- Job: close the cut end of a self-regulating heating cable in a hazardous-area heater. The cable's two bus wires carry 230 V there and must stay apart and dry.
- Cable: flat with round edges, 12 x 5.5 mm, cut square. Under its outer jacket lies an earthed braid, which ends at the same cut. Datum: its axis at the cut.
- Room: sheet metal 9.5 mm from the axis on one narrow edge of the cable and 13.5 mm on the other; the next turn of cable about 9 mm away on one flat side. Some air must remain to that turn.
- The end is filled with silicone potting when the part is fitted.
- Heat: 110 °C in normal use, 135 °C in hot air; the cable can never pass 190 °C.
- No outside load; the part must not creep off as the cable warms and cools.
- Wanted: 1,000 a year.

Live wire ends, heat and no fasteners point to a stretched rubber cup. Silicone bears the cable's heat and bonds to silicone potting.

The cavity is 11 x 4.5 mm, 1 mm under the cable each way, so it is stretched by about 12% round its girth and grips by itself. It holds 18 mm of cable. Beyond the cut, 4 mm of depth is left for 0.18 ml of potting, which covers both wire ends, and a 2 mm floor closes it.

A square cut leaves the earthed braid level with the live wire ends, where one stray strand could bridge them. Before the seal goes on, the outer jacket and the braid must be cut back 6 mm from the end, with the insulation under them left whole, and potting must fill that step too, on top of the 0.18 ml. The seal still grips 12 mm of full cable.

Outside it measures 16 x 9.5 mm. The stretch adds a little, which still leaves about 1 mm to the nearer sheet and over 4 mm to the next turn of cable. The wall is an even 2.5 mm, and the closed end is rounded by 2 mm.

It is compression moulded, parted at the mouth, with a straight core that pulls out of the open end.

CAD program (OpenSCAD, mm):

```openscad
// End seal. The cable stops short of its floor, in sealant.

$fn = 96;

CABLE_W = 12;
CABLE_T = 5.5;
BOOT_WALL = 2;
BOOT_GRIP = 20;
SEALANT_L = 4;
BOOT_TIGHT = 1;  // cavity under the cable's size each way, so that the seal is stretched on

// Slot with its long side along y
module slot(w, t) {
    hull()
        for (s = [-1, 1])
            translate([0, s * (w - t) / 2])
                circle(d = t);
}

// Upright post with its bottom edge rounded
module round_post(r, h, fillet) {
    rotate_extrude()
        polygon(concat(
            [[0, 0]],
            [for (i = [0 : 24])
                let (a = -90 + i * 90 / 24)
                [r - fillet + fillet * cos(a), fillet + fillet * sin(a)]],
            [[r, h], [0, h]]
        ));
}

module seal() {
    difference() {
        translate([0, 0, -SEALANT_L - BOOT_WALL])
            hull()
                for (s = [-1, 1])
                    translate([0, s * (CABLE_W - CABLE_T) / 2, 0])
                        round_post(CABLE_T / 2 + BOOT_WALL, BOOT_GRIP + SEALANT_L, BOOT_WALL);
        translate([0, 0, -SEALANT_L])
            linear_extrude(BOOT_GRIP + SEALANT_L)
                slot(CABLE_W - BOOT_TIGHT, CABLE_T - BOOT_TIGHT);
    }
}

seal();
```
